This is the outer body of a high-voltage contactor. It holds a steel-cased capsule in poured resin and bolts to a panel. Heights are from the panel, positions from the capsule's axis.

- Capsule: 48 mm across, 45.2 mm high, with a 4.5 mm radius at its foot. Resin must flow round it, up to 51 mm high.
- Two knurled brass bushes, 7.8 mm across and 12.2 mm long, are pressed in from below at x = ±34.15 mm for M5 bolts.
- A cap with a 51.9 mm bore presses on the rim over 3 mm; its deck rests at 51.5 mm.
- A circuit board rests 30.8 mm in front of the axis. Two 2.6 mm thread-forming screws at x = ±15.2 mm, 26.3 mm high, reach 8.3 mm past that plane.
- Tightening a terminal puts 10 N m on the body.
- Electrically insulating and self-extinguishing; two mould slides at most.
- 200,000 a year.

An insulating body with bosses and bush seats, 200,000 times a year, is an injection moulding; flame-retardant PA6-GF30 gives the stiffness.

The bore leaves 0.2 mm round the capsule at the floor, and its 0.6 degree draft widens that upward, so the resin can run down. The outside tapers the other way, which thins the wall from about 2.1 mm above the flange to 1.3 mm at the rim. The last 3 mm of the rim are straight, 52.0 mm across, to be tight in the cap.

The flange is 12 mm thick, so the bushes stand 0.2 mm proud and the bolts clamp brass, not plastic. Solid, it would sink and cool slowly, so four pockets leave walls of about 2 mm and a rib to each ear. Each bush hole grips only over its upper 5.5 mm; below, it widens and guides the bush in.

Both screw bosses point forward, so one slide forms them. Their 2.2 mm pilots are 9 mm deep and stop short of the bore.

The model, in FreeCAD:

```python
"""Housing."""

import math

import FreeCAD as App
import Part
from FreeCAD import Vector

DRAFT = 0.6
FIT = 0.1
PLAY = 0.2
BLEND = 0.5  # moulded corners
BODY_R, HOUSING_H = 26.5, 51.5
HOUSING_FLOOR, FLOOR_BLEND = 1.8, 1.5
MOUNT_PITCH = 68.3
MOUNT_OD = 7.8
MOUNT_GRIP, MOUNT_SEAT = 0.06, 5.5
FLANGE_H, EAR_R, FLANGE_WALL, RIB_W, EYE_R = 12, 6.1, 1.9, 2, 5.7
POCKET_FLOOR = 2
SCREW_PITCH, SCREW_Z = 30.4, 26.3
BOSS_D, PILOT_D, PILOT_DEPTH = 5.8, 2.2, 9
CAP_SEAT = 3
COVER_Y = -34.5
COVER_WALL = 1.5
STANDOFF_H = 1.2
BOARD_T = 1
CUP_OD = 48
RIM_Z = HOUSING_H - CAP_SEAT
BOARD_Y = COVER_Y + COVER_WALL + STANDOFF_H + BOARD_T
SIDES = (-1, 1)
MOUNTS = [Vector(side * MOUNT_PITCH / 2, 0, 0) for side in SIDES]
SCREWS_X = [side * SCREW_PITCH / 2 for side in SIDES]
SLANT = math.asin((BODY_R - EAR_R) / (MOUNT_PITCH / 2))  # of the flange's straight sides


def lean(height, angle=DRAFT):
    return height * math.tan(math.radians(angle))


def body_r(z):
    return BODY_R - lean(z)


def bore_r(z):
    return CUP_OD / 2 + PLAY + lean(z - HOUSING_FLOOR)


def line(start, end):
    return Part.LineSegment(start, end).toShape()


def arc(centre, start, end):
    """The shorter arc about centre from start to end."""
    radius = (start - centre).Length
    middle = centre + (start + end - centre * 2).normalize() * radius
    return Part.Arc(start, middle, end).toShape()


def diamond(inset=0):
    """The flange's outline: straight sides from the body to each ear."""
    x, y = math.sin(SLANT), math.cos(SLANT)
    normals = [Vector(x, -y, 0), Vector(x, y, 0), Vector(-x, y, 0), Vector(-x, -y, 0)]
    left, right = MOUNTS
    rounds = [(right, EAR_R), (Vector(), BODY_R), (left, EAR_R), (Vector(), BODY_R)]
    arcs = []
    for i, (centre, radius) in enumerate(rounds):
        start = centre + normals[i] * (radius - inset)
        end = centre + normals[(i + 1) % 4] * (radius - inset)
        arcs.append((centre, start, end))
    edges = []
    for i, (centre, start, end) in enumerate(arcs):
        edges.append(arc(centre, start, end))
        edges.append(line(end, arcs[(i + 1) % 4][1]))
    return Part.Wire(edges)


def pocket_outline(inset=0):
    """One pocket between the body, the flange's wall, an ear's eye and the rib."""
    body, eye = Vector(), MOUNTS[1]
    out = Vector(math.sin(SLANT), math.cos(SLANT), 0)
    along = Vector(math.cos(SLANT), -math.sin(SLANT), 0)
    down = Vector(0, -1, 0)

    # centres of the corner blends
    wall = BODY_R - FLANGE_WALL - BLEND
    rib = RIB_W / 2 + BLEND
    body_reach = body_r(FLANGE_H) + BLEND
    eye_reach = EYE_R + BLEND
    body_wall = out * wall + along * math.sqrt(body_reach**2 - wall**2)
    eye_wall = out * wall + along * (
        eye.dot(along) - math.sqrt(eye_reach**2 - (wall - eye.dot(out))**2)
    )
    eye_rib = Vector(eye.x - math.sqrt(eye_reach**2 - rib**2), rib, 0)
    body_rib = Vector(math.sqrt(body_reach**2 - rib**2), rib, 0)

    r = BLEND - inset
    a1 = body_wall + (body - body_wall).normalize() * r
    a2 = body_wall + out * r
    b1 = eye_wall + out * r
    b2 = eye_wall + (eye - eye_wall).normalize() * r
    c1 = eye_rib + (eye - eye_rib).normalize() * r
    c2 = eye_rib + down * r
    d1 = body_rib + down * r
    d2 = body_rib + (body - body_rib).normalize() * r
    return Part.Wire([
        arc(body_wall, a1, a2),
        line(a2, b1),
        arc(eye_wall, b1, b2),
        arc(eye, b2, c1),
        arc(eye_rib, c1, c2),
        line(c2, d1),
        arc(body_rib, d1, d2),
        arc(body, d2, a1),
    ])


# flange
top = diamond(lean(FLANGE_H)).translated(Vector(0, 0, FLANGE_H))
flange = Part.makeLoft([diamond(), top], True, True)

pocket = Part.makeLoft([
    pocket_outline(lean(FLANGE_H - POCKET_FLOOR)).translated(Vector(0, 0, POCKET_FLOOR)),
    pocket_outline().translated(Vector(0, 0, FLANGE_H)),
], True, True)
pockets = [pocket, pocket.mirror(Vector(), Vector(1, 0, 0))]
pockets += [p.mirror(Vector(), Vector(0, 1, 0)) for p in pockets]
for p in pockets:
    flange = flange.cut(p)

# body
body = Part.makeCone(body_r(FLANGE_H), body_r(RIM_Z), RIM_Z - FLANGE_H, Vector(0, 0, FLANGE_H))
rim = Part.makeCylinder(body_r(RIM_Z), CAP_SEAT, Vector(0, 0, RIM_Z))
housing = flange.fuse(body).fuse(rim)

# screw bosses
boss_length = -BOARD_Y / 2
for x in SCREWS_X:
    boss = Part.makeCone(
        BOSS_D / 2, BOSS_D / 2 + lean(boss_length, 1), boss_length,
        Vector(x, BOARD_Y, SCREW_Z), Vector(0, 1, 0),
    )
    housing = housing.fuse(boss)
for x in SCREWS_X:
    pilot = Part.makeCylinder(PILOT_D / 2, PILOT_DEPTH, Vector(x, BOARD_Y, SCREW_Z), Vector(0, 1, 0))
    housing = housing.cut(pilot)

# bore
bore = Part.makeCone(
    bore_r(HOUSING_FLOOR), bore_r(HOUSING_H), HOUSING_H - HOUSING_FLOOR, Vector(0, 0, HOUSING_FLOOR)
)
floor_edge = [e for e in bore.Edges if e.CenterOfMass.z < HOUSING_FLOOR + FIT]
housing = housing.cut(bore.makeFillet(FLOOR_BLEND, floor_edge))

# mounting holes, drafted under the seat that grips the bush's knurl
seat, depth = (MOUNT_OD - MOUNT_GRIP) / 2, FLANGE_H - MOUNT_SEAT
for mount in MOUNTS:
    housing = housing.cut(Part.makeCone(seat + lean(depth, 1), seat, depth, mount))
    housing = housing.cut(Part.makeCylinder(seat, MOUNT_SEAT, mount + Vector(0, 0, depth)))

result = housing.removeSplitter()
Part.show(result)
```
